Side covers on a tracked robot stand off from its steel tub, and something has to hold them there. The same item also anchors the battery's hold-down inside.

- Distance from the tub's face to the cover's inner face: 93 mm.
- The tub is 2.5 mm sheet at the sides and 1.5 mm at the floor, with a 6.3 mm locating hole at each place. Nothing may project under the floor.
- Covers and hold-down are fixed by M6 screws, removed often for washing out mud.
- Side load at the cover: 200 N, from a stone caught by the track.
- Pull from the battery: 210 N along the axis.
- Permanently fixed to the tub; wet and muddy.
- 800 a year.

Twenty go into each robot, so the shape has to come quickly from stock bar. It is 12 mm bright S235, turned, faced, chamfered and tapped. A ring cut from 4 mm S235 plate is welded round its foot, and the whole is then welded to the tub.

The 200 N side load at 93 mm gives 18.6 N·m at the root. On a 12 mm round that is 110 MPa, about half of yield. The battery's pull is slight beside that.

The side wall is weaker than the post, and it sets the size of the foot. With the bare bar, a 2.5 mm fillet would make the foot 17 mm wide, and round its edge the sheet would take 18,600 / (π × 17) = 348 N·mm per mm. In 2.5 mm sheet that is 334 MPa, 1.4 times the yield of 235 MPa, so the wall would bend and leave the post leaning. The ring, 30 mm across and 4 mm thick, is therefore slipped over the foot and welded to the post and, round the rim, to the wall. The moment enters the sheet on a 35 mm circle, at 162 MPa, about 0.7 of yield. The ring itself takes the 348 N·mm per mm beside the post, which is 130 MPa in 4 mm plate.

The battery's two posts could do without the ring, but have it so that all twenty are alike. The battery's tray and one suspension stud come within 10 mm of a ring, so the posts there are welded in first.

A 6 mm pilot drops into the sheet's 6.3 mm hole and places the post for welding without a jig pin. It is 1.5 mm long, so it ends flush in the thin floor and still locates in the thicker side wall. The other end has a blind M6 thread 18 mm deep, where the bending moment has almost gone. One length serves covers and battery alike.

The model, in build123d:

```python
"""Post."""

import math
from functools import cache
from build123d import *

def tan(degrees):
    return math.tan(math.radians(degrees))


PITCH = {4: 0.7, 5: 0.8, 6: 1, 8: 1.25, 10: 1.5, 12: 1.75, 16: 2}
SKIN = 1.5
TUB_X = 305
GUARD_X, POST_D, POST_PILOT = 398, 12, 6  # inner face of the covers
POST_RING_D, POST_RING_T = 30, 4  # plate ring with a 12.2 hole, welded round the foot to spread the side load; drawn as one with the post


def outline(points):
    """A polygon; a third figure rounds that corner."""
    with BuildSketch() as sketch:
        with BuildLine():
            Polyline(*[p[:2] for p in points], close=True)
        make_face()
        for x, y, radius in (p for p in points if len(p) == 3):
            fillet(sketch.vertices().sort_by_distance((x, y, 0))[0], radius)
    return sketch.sketch


def turned(profile):
    """A body of revolution about z from (diameter, z) corners; a third figure rounds that corner."""
    with BuildPart() as body:
        revolve(Plane.XZ * outline([(p[0] / 2, *p[1:]) for p in profile]), Axis.Z)
    return body.part


END_THREAD = 18  # depth of the tapped holes in the ends of pins and posts
POST_L = GUARD_X - TUB_X
POST = [(0, -SKIN), (POST_PILOT - 1, -SKIN), (POST_PILOT, 0.5 - SKIN), (POST_PILOT, 0), (POST_RING_D, 0), (POST_RING_D, POST_RING_T), (POST_D, POST_RING_T), (POST_D, POST_L - 0.5), (POST_D - 1, POST_L), (0, POST_L)]


def tapped_end(z, thread, way=1):
    """A blind tapped hole in the end face at z, which looks along way, with the drilled hole under it."""
    core, depth = thread - PITCH[thread], END_THREAD + 3 * PITCH[thread]
    return turned([(d, z - way * deep) for d, deep in ((0, 0), (thread, 0), (thread, END_THREAD), (core, END_THREAD), (core, depth), (0, depth + core / 2 / tan(59)))])


@cache
def make_post():
    with BuildPart() as post:
        add(turned(POST))
        add(tapped_end(POST_L, 6), mode=Mode.SUBTRACT)
    return post.part


result = make_post()
```
